- Offers a robot's user air and signals on top of the forearm, and carries the valves beneath.
- Datum: plate centre, x along the arm. The seat is 117 x 55 mm, with M4 threads at x ±52, y ±21.
- Foam seal on the seat's rim, 8 mm wide along both sides, squeezed by 0.5 mm and pressing back with about 50 kPa.
- Socket: M16 thread with a nut, at x 23, y 0.
- Valve block underneath, sealing on its face: M3 threads at x 3 and -39, y 0; six M5 ports at x -7, -19 and -31, y ±5.5. Fittings screw into the block from above.
- Coolant spray, IP67. 4,000 a year.

The foam decides the thickness. Along both sides it lifts the plate with 2 × 8 × 0.05 = 0.8 N/mm over the 104 mm between screws. A 2 mm aluminium plate would bow by about 0.5 mm and lose the whole squeeze at mid-span. At 3 mm it bows by 0.14 mm.

The rest is a hole pattern, so I laser cut it from 5052-H32, tumble off the burrs and paint it. The outline is 116 x 54 mm with 5 mm corners, half a millimetre inside the seat.

The ports are 5.5 mm holes: the M5 fittings pass through and screw into the valve block, so the plate needs no threads. The socket gets 16.3 mm, the valve screws 3.4 mm and the fixing screws 4.5 mm. There is also a 3 mm hole at x 29, y 23.

The model, in FreeCAD:

```python
"""Port plate. x and y are measured from the robot's wrist centre, so the plate's centre lies at x = -164, y = 0; its underside is z = 0."""

import FreeCAD as App
import Part
from FreeCAD import Vector

CLEAR = {3: 3.4, 4: 4.5, 5: 5.5, 6: 6.6, 10: 11}


def four(u, v, at=(0, 0)):
    return [(at[0] + a * u, at[1] + b * v) for a, b in ((1, 1), (-1, 1), (-1, -1), (1, -1))]


def oblong(u0, u1, v0, v1, r, thick):
    """A plate with the outline of a rounded rectangle."""
    box = Part.makeBox(u1 - u0, v1 - v0, thick, Vector(u0, v0, 0))
    upright = [e for e in box.Edges if abs(e.CenterOfMass.z - thick / 2) < 0.01]
    return box.makeFillet(r, upright)


def round_holes(diameter, places):
    return [Part.makeCylinder(diameter / 2, THICK + 2, Vector(x, y, -1)) for x, y in places]


THICK = 3
PORT_PLATE = oblong(-222, -106, -27, 27, 5, THICK)
PORT_SCREWS = four(52, 21, (-164, 0))

SOCKET_AT, AIR_PORTS, VALVE_SCREWS = (-141, 0), [(x, y) for x in (-171, -183, -195) for y in (5.5, -5.5)], [(-161, 0), (-203, 0)]
openings = (round_holes(CLEAR[4], PORT_SCREWS) + round_holes(CLEAR[3], VALVE_SCREWS) + round_holes(16.3, [SOCKET_AT])
            + round_holes(CLEAR[5], AIR_PORTS) + round_holes(3, [(-135, 23)]))

result = PORT_PLATE.cut(openings)
Part.show(result)
```
